In a laser engraver, one base must hold the laser head, beam expander and scanner in line above the work. The datum is the axis of the field lens, seen from above (x right, y back).

- The lens, 90 across, passes through from below.
- Laser head, 80 × 290, centred at 160, -115. M5 screws come up from below at x 135 and 185; y -240, -96 and 10.
- Scanner bracket: M5 at 71, -42 and 71, 14. Expander mount: M3 at 98, -40 and 98, 12. The scanner weighs 1.8 kg.
- Six M5 screws go down into the support at -65, ±65; and at x 125 and 195, y -275 and 65.
- A power supply with its wiring fills x 0 to 105, y -260 to -100.
- The head sheds about 12 W, which must leave downward.
- 300 a year.

Everything on the beam shares this one surface, so a single flat plate keeps the parts in line when the machine is moved. I use 12 mm 6061: stiff, easy to tap, and a good heat path. Under the head's 80 × 290 mm footprint, 12 W through 12 mm costs 12 × 0.012 / (167 × 0.0232) = 0.04 K.

The power supply takes one corner, so the plate is an L. One leg, 160 mm deep, surrounds the lens; the other, 100 mm wide, lies under the laser head with 10 mm to spare each side. The outline corners have radius 8.

The laser cuts the outline and the 96 mm lens opening, which leaves 3 mm round the lens. The small holes are drilled afterwards, because they need true size and thread. Screws that pass through get 5.5 mm; the scanner bracket and expander mount get threads in the plate, so both can be removed from above.

CAD program (OpenSCAD, mm):

```openscad
// Optical plate. The field lens's axis, the brief's datum, stands here at x = -40, y = 415; the plate's top is at z = 732.

$fn = 96;
eps = 0.01;

CLEAR_5 = 5.5;

// Every point of a pattern; each coordinate is a list.
function grid(xs, ys, zs) = [for (x = xs, y = ys, z = zs) [x, y, z]];
function about(half, middle = 0) = [middle - half, middle + half];
function moved(points, by) = [for (p = points) p + by];

BEAM = [-40, 415, 0];
LENS_HOLE = 96;
MIRROR_GAP = 14;
BENCH_Z = 732;
BENCH_T = 12;
BENCH = [[-120, 335], [70, 335], [70, 125], [170, 125], [170, 495], [-120, 495]];
BENCH_R = 8;
BENCH_BOLTS = concat(grid([-105], [350, 480], [BENCH_Z]), grid([85, 155], [140, 480], [BENCH_Z]));
FOLD = [120, BEAM.y - MIRROR_GAP, BENCH_Z];
SCANNER_FACE = 45;
SCAN_BRACKET_AT = [BEAM.x + SCANNER_FACE, FOLD.y, BENCH_Z];
SCAN_FOOT = 10;
SCAN_FOOT_BOLTS = grid([26], about(28), [SCAN_FOOT]);
EXPANDER_AT = [58, FOLD.y, BENCH_Z];
HEAD_AT = [FOLD.x, 300, BENCH_Z];
HEAD_BOLTS = grid(about(25), [-125, 19, 125], [0]);
EXPANDER_BOLTS = about(26);

module holes(points, d, depth) {
    for (p = points)
        translate(p - [0, 0, depth + eps])
            cylinder(d = d, h = depth + 2 * eps);
}

module bench_plate(top, t, lens, head_bolt) {
    difference() {
        translate([0, 0, top - t])
            linear_extrude(t)
                offset(r = -BENCH_R) offset(r = 2 * BENCH_R) offset(delta = -BENCH_R)
                    polygon(BENCH);
        holes([[BEAM.x, BEAM.y, top]], lens, t, $fn = 192);
        holes(moved(BENCH_BOLTS, [0, 0, top - BENCH_Z]), CLEAR_5, t);
        holes(moved(HEAD_BOLTS, HEAD_AT + [0, 0, top - BENCH_Z]), head_bolt, t);
    }
}

difference() {
    bench_plate(BENCH_Z, BENCH_T, LENS_HOLE, CLEAR_5);
    holes(moved(SCAN_FOOT_BOLTS, SCAN_BRACKET_AT), 5, SCAN_FOOT + BENCH_T);
    holes(moved(grid([0], EXPANDER_BOLTS, [0]), EXPANDER_AT), 3, BENCH_T);
}
```
